A prosthetic hand comes off the forearm when the wearer turns a flat spring ring inside the wrist. We need the piece that the thumb pushes.

The wrist ring is 50 mm across and 14 mm long. Measure from its rear face and its axis. The spring ring's tab comes out through a notch in the rim. It is 4 mm wide and 0.8 mm thick, lies 1.45 to 2.25 mm ahead of the rear face, and ends at a radius of 27.8 mm. It swings 24° round the axis. On the way, a detent makes the tab spring inward by up to 0.7 mm.

The thumb pushes round the rim with about 10 N, often through a sleeve or with damp skin. 300 a year.

The thumb needs a broad pad with some grip, on a tab only 4 mm wide. I make the pad 12 mm wide and 8 mm long, running forward from the wrist's rear face, and curve it round the wrist's axis. Two grooves 0.5 mm deep run across the push, and the outer corners are rounded by 1 mm.

The inner face lies at a radius of 25.8 mm. That leaves 0.8 mm over the rim, so the pad doesn't touch when the tab springs in by 0.7. The outer face is at 28.3 mm, 0.5 beyond the tab's end.

The slot for the tab is 4.3 by 1.1 mm, with 0.15 mm all round for adhesive. The tab's two faces give 16 mm² of bond, so 10 N is about 0.6 MPa on average. The pad's middle lies 2.15 mm ahead of the tab's, so the push also twists the pad with 21.5 N mm. That presses the slot's faces with up to 4 MPa, about a tenth of what PA12 bears. The slot runs right through, so nothing on the pad sets its gap over the rim. A 0.8 mm strip of polythene, to which the adhesive doesn't stick, lies between pad and rim while it hardens, and is then drawn out forward.

Printed in PA12, the curved pad and its narrow slot need no mould. But prints vary by about 0.2 mm. A slot of 4.1 by 0.9 mm would have only 0.1 mm to spare, and some pads would not go on the tab. Mine has 0.3 mm to spare, so one that is printed 0.2 mm too small still goes on. A gap-filling epoxy takes up the play.

The part in build123d (millimetres):

```python
"""Catch slider. A ribbed pad for the thumb, bonded on the spring ring's tab.

z runs rearward along the wrist's axis; the wrist ring's rear face is at z = 18.5 (RING_END). The tab points along +x.
"""

from build123d import *

UP = (Align.CENTER, Align.CENTER, Align.MIN)
RING_D = 50
RING_END = 18.5
TAB_W, TAB_T, TAB_Z = 4, 0.8, 16.25  # the tab's width, thickness and front face
TAB_PLAY = 0.15  # all round the tab, since prints vary by 0.2; epoxy fills it
SLIDER_R, SLIDER_W, SLIDER_Z, SLIDER_GROOVE_D = (RING_D / 2 + 0.8, 28.3), 12, 10.5, 1.4  # it stands off the rim, so that the tab can spring inward

inner, outer = SLIDER_R
with BuildPart() as slider:
    with BuildSketch(Plane.XY.offset(SLIDER_Z)) as pad:
        with Locations((outer, 0)):
            Rectangle(SLIDER_W, SLIDER_W)
        Circle(outer, mode=Mode.INTERSECT)
        Circle(inner, mode=Mode.SUBTRACT)
        fillet(pad.vertices().sort_by(Axis.X)[-2:], 1)
        with PolarLocations(outer + 0.2, 2, -8, 32):
            Circle(SLIDER_GROOVE_D / 2, mode=Mode.SUBTRACT)
    extrude(amount=RING_END - SLIDER_Z)
    with Locations((0, 0, TAB_Z - TAB_PLAY)):
        Box(2 * outer, TAB_W + 2 * TAB_PLAY, TAB_T + 2 * TAB_PLAY, align=UP, mode=Mode.SUBTRACT)  # right through: a 0.8 strip on the rim sets the gap

result = slider.part
```
